A housing on the outside of a stage robot's far side, beside the head's pivot, must present a stop button and a reset button and cover a sensor. The datum is the pivot's axis in the side plate's outer face. The sensor block is 28 mm square about the datum and stands 14.4 mm out. M3 threads lie 9.5 mm to each side and 29.5 mm down, in a 5 mm plate whose face is 3 mm behind the datum. The stop button must face up: 16 mm thread, 30 mm head, and a 20 mm square body that reaches 34 mm below its panel with its tags. The reset button faces outward: 12 mm thread, 23 mm deep with its tags. The side plate is about 46 mm wide here. Someone may hit the stop with 100 N. We need one a year, in safety yellow.

A deep box with openings in two faces suits printing at one a year. Yellow PETG is tough and needs no paint.

The stack gives the depth: 14.4 mm of sensor, the 20 mm button body with 1.6 mm free on each side, and a 2.4 mm wall make 40 mm. The 34 mm width leaves 29.2 mm inside, just over the sensor block. The pod reaches from 17 mm above the axis to 54 mm below, so the reset button fits under the screws, 42 mm down.

Both screws lie at the end of 6 mm wells from the front, on a 4 mm foot, and the wells' walls merge with the sides. A 100 N blow, 26 mm out, pulls on them with 2,600/24.5 = 106 N together, as the pod pivots on its lower edge.

It prints on its front face. The screws' seats then hang over the wells, so two thin stepped layers bridge them without support.

CAD program (FreeCAD, mm):

```python
"""Stop pod. Covers the sensor, and carries the stop button on top and the reset button in its face; z = 0 lies on the far side."""

import FreeCAD as App
import Part
from FreeCAD import Vector

BOTH = (-1, 1)
M3_CLEAR = 3.4
POD_W, POD_TOP, POD_DROP, POD_DEEP, POD_WALL, POD_FOOT, POD_SCREWS = 34, 17, 54, 40, 2.4, 4, [(s * 9.5, -29.5) for s in BOTH]
STOP_OUT = 26
STOP_HOLE = 16.2
RESET_DROP = 42
RESET_THREAD = 12


def rounded_box(width, length, height, radius, top):
    """A box on z = 0 with rounded upright edges, centred in x, with its high y side at top."""
    box = Part.makeBox(width, length, height, Vector(-width / 2, top - length, 0))
    return box.makeFillet(radius, [e for e in box.Edges if abs(e.CenterOfMass.z - height / 2) < 0.01])


def screw_post(x, y, radius):
    """A post around a screw, round on the inside and running out through the side wall."""
    inner = x - radius if x > 0 else x + radius
    arc = Part.Arc(Vector(x, y + radius, 0), Vector(inner, y, 0), Vector(x, y - radius, 0)).toShape()
    sides = Part.makePolygon([
        Vector(x, y - radius, 0),
        Vector(2 * x, y - radius, 0),
        Vector(2 * x, y + radius, 0),
        Vector(x, y + radius, 0),
    ])
    return Part.Face(Part.Wire([arc] + sides.Edges)).extrude(Vector(0, 0, POD_DEEP))


pod = rounded_box(POD_W, POD_TOP + POD_DROP, POD_DEEP, 3, POD_TOP)
pod = pod.makeChamfer(1, [e for e in pod.Edges if e.CenterOfMass.z > POD_DEEP - 0.01])

cavity = rounded_box(POD_W - 2 * POD_WALL, POD_TOP + POD_DROP - 2 * POD_WALL, POD_DEEP - POD_WALL, 0.5, POD_TOP - POD_WALL)
for x, y in POD_SCREWS:
    cavity = cavity.cut(screw_post(x, y, 9.2 / 2))
pod = pod.cut(cavity).removeSplitter()

for x, y in POD_SCREWS:
    pod = pod.cut(Part.makeCylinder(3, POD_DEEP - POD_FOOT, Vector(x, y, POD_FOOT)))
    pod = pod.cut(Part.makeCylinder(M3_CLEAR / 2, POD_DEEP, Vector(x, y, 0)))
pod = pod.removeSplitter()

for layers, length in ((1, 6), (2, M3_CLEAR)):  # the screws' seats are bridged in two layers
    depth = 0.2 * layers
    for x, y in POD_SCREWS:
        pod = pod.cut(Part.makeBox(length, M3_CLEAR, depth, Vector(x - length / 2, y - M3_CLEAR / 2, POD_FOOT - depth)))
    pod = pod.removeSplitter()

pod = pod.cut(Part.makeCylinder(STOP_HOLE / 2, POD_WALL, Vector(0, POD_TOP, STOP_OUT), Vector(0, -1, 0)))
pod = pod.cut(Part.makeCylinder(RESET_THREAD / 2 + 0.1, POD_WALL, Vector(0, -RESET_DROP, POD_DEEP - POD_WALL)))

result = pod.removeSplitter()
Part.show(result)
```
